On top of a pool robot, water leaves upward at 240 litres a minute from a pump with a 64 mm rotor, and this part frames that outlet, keeps a 12 mm test finger off the rotor and carries the power button. Taking the outlet's axis and the deck's seat as datum, the pump's duct has a 66.6 mm bore and ends 3.5 mm above the seat, the rotor's highest point lies 6.6 mm below it, 2.9 mm screws come up through the deck at x ±33, 34 mm ahead, and x ±38, 38 mm behind, and the button (22 mm barrel, 25 mm head) stands about 59 mm behind. The lid and the deck around it leave an opening 104.6 mm wide, from 56.9 ahead to 81.3 behind, its corners rounded to a radius of about 42 mm ahead and 30 mm behind; the part lives in sun and chlorine, and we build 50,000 a year.

Finger safety and free flow pull against each other. Eight spokes, three rings and a web across the centre, all 1.6 mm thick, leave about 75% of the bore open. The gaps between rings are under 8 mm, so only the narrow tip of the 12 mm finger can enter them; from the grille's underside it is 11.6 mm to the rotor, which a test has to confirm as enough. Without the web, the smallest ring would leave a hole 11.4 mm wide, and the rotor's screw head turns 11.6 mm below it, where ISO 13857 asks for 80 mm behind a round hole of that size. The web lies level with the grille's underside and costs 3% of the bore.

The grille starts 5 mm above the seat, which leaves 1.5 mm over the duct's rim for moulding tolerances. Above it the bore flares from 67 to about 75 mm. That only eases the edge: at 29° a side the flare is too steep for the water to follow, so it doesn't slow the jet.

ASA stands the sun, and a two-plate mould makes the part without slides because grille, bore and screw bosses all draw vertically. The top is a shallow dome of 500 mm radius with a 2.8 mm wall and a 3 mm edge radius. Its screws enter blind bosses from below, so none shows.

The part in CadQuery (millimetres):

```python
"""Bezel. The outlet's axis stands at x = 0, y = 84, and the deck's seat lies at z = 191; ahead is -y."""

import math
import cadquery as cq

WALL = 2.8
DRAFT = 0.7
PUMP_Y, BEZEL_SEAT, BEZEL_TOP, BEZEL_CROWN, BEZEL_PEAK = 84, 191, 212, 500, 40
BEZEL_WIDTH, BEZEL_FRONT, BEZEL_BACK = 104, 28, 165
FRONT_R, BACK_R = 41, 30
THROAT_R, MOUTH_R, GRILLE_Z, SPOKES = 33.3, 39, 196, 8
BUTTON_Y = 143.5
BEZEL_SCREWS = [(s * x, y) for s in (1, -1) for x, y in ((33, 50), (38, 122))]
SMALL = 2.9  # thread-forming screws
PILOT = {SMALL: 2.3}
BOSS = {SMALL: 6}


def tan(degrees):
    return math.tan(math.radians(degrees))


def prism(z0, z1, grow=0, draft=4):
    """The bezel's outline at z0, grown outward all round and drawn to z1; it narrows on the way by the draft."""
    outline = (
        cq.Sketch()
        .rect(BEZEL_WIDTH + 2 * grow, BEZEL_BACK - BEZEL_FRONT + 2 * grow)
        .vertices(">Y")
        .fillet(BACK_R + grow)
        .reset()
        .vertices("<Y")
        .fillet(FRONT_R + grow)
        .reset()
    )
    middle = (BEZEL_FRONT + BEZEL_BACK) / 2
    return cq.Workplane("XY", origin=(0, middle, z0)).placeSketch(outline).extrude(z1 - z0, taper=draft)


def turned(points, at=(0, 0)):
    """A half section (r, z), revolved about the upright axis through a point."""
    return (
        cq.Workplane("XZ", origin=(at[0], at[1], 0))
        .polyline(points)
        .close()
        .revolve(360, (0, 0, 0), (0, 1, 0))
    )


def boss(at, screw, tip, root):
    """A hollow screw boss that widens from its tip to its root."""
    outer, inner, high = BOSS[screw] / 2, PILOT[screw] / 2, root - tip
    return turned(
        [(inner, tip), (outer, tip), (outer + high * tan(DRAFT), root), (inner - high * tan(0.6), root)], at
    )


def bezel_crown(depth=0):
    """All that lies under the bezel's sphere."""

    def top(x, y):
        rise = math.sqrt((BEZEL_CROWN - depth) ** 2 - x**2 - (y - BEZEL_PEAK) ** 2)
        return cq.Vector(x, y, BEZEL_TOP - BEZEL_CROWN + rise)

    face = cq.Face.makeSplineApprox(
        [[top(x, y) for x in range(-60, 61, 20)] for y in range(20, 181, 20)], tol=0.001
    )
    return cq.Workplane(obj=cq.Solid.extrudeLinear(face, cq.Vector(0, 0, -50)))


def outlet_bore(depth=0):
    low = GRILLE_Z - (0 if depth else 1)
    return turned(
        [
            (0, low),
            (THROAT_R + depth, low),
            (THROAT_R + 1 + depth, 203),
            (MOUTH_R + 1.5 + depth, 214),
            (0, 214),
        ],
        (0, PUMP_Y),
    )


room = prism(BEZEL_SEAT - 1, 215, -2.2).intersect(bezel_crown(WALL)).cut(outlet_bore(2))
for at in BEZEL_SCREWS:
    room = room.cut(boss(at, SMALL, BEZEL_SEAT, 215))

spoke_start, spoke_end = 6, THROAT_R + 1.6
grille = (
    cq.Workplane("XY", origin=(0, PUMP_Y, GRILLE_Z))
    .polarArray((spoke_start + spoke_end) / 2, 0, 360, SPOKES)
    .rect(spoke_end - spoke_start, 1.6)
    .extrude(8, taper=1)
)
for r, top in ((6.5, GRILLE_Z + 8.5), (16, GRILLE_Z + 5.5), (25, GRILLE_Z + 5.5)):
    grille = grille.union(
        turned([(r - 0.8, GRILLE_Z), (r + 0.8, GRILLE_Z), (r + 0.65, top), (r - 0.65, top)], (0, PUMP_Y))
    )
# the web keeps fingers off the rotor's screw head
web = cq.Workplane("XY", origin=(0, PUMP_Y, GRILLE_Z)).circle(13 / 2).extrude(1.6)
grille = grille.union(web)

button_hole = cq.Workplane("XY", origin=(0, BUTTON_Y - 0.2, 195)).circle(22.8 / 2).extrude(15)
bezel = (
    prism(BEZEL_SEAT, 215)
    .intersect(bezel_crown())
    .faces(">Z")
    .edges()
    .fillet(3)
    .cut(room)
    .cut(outlet_bore())
    .cut(button_hole)
    .union(grille)
)

result = bezel
```
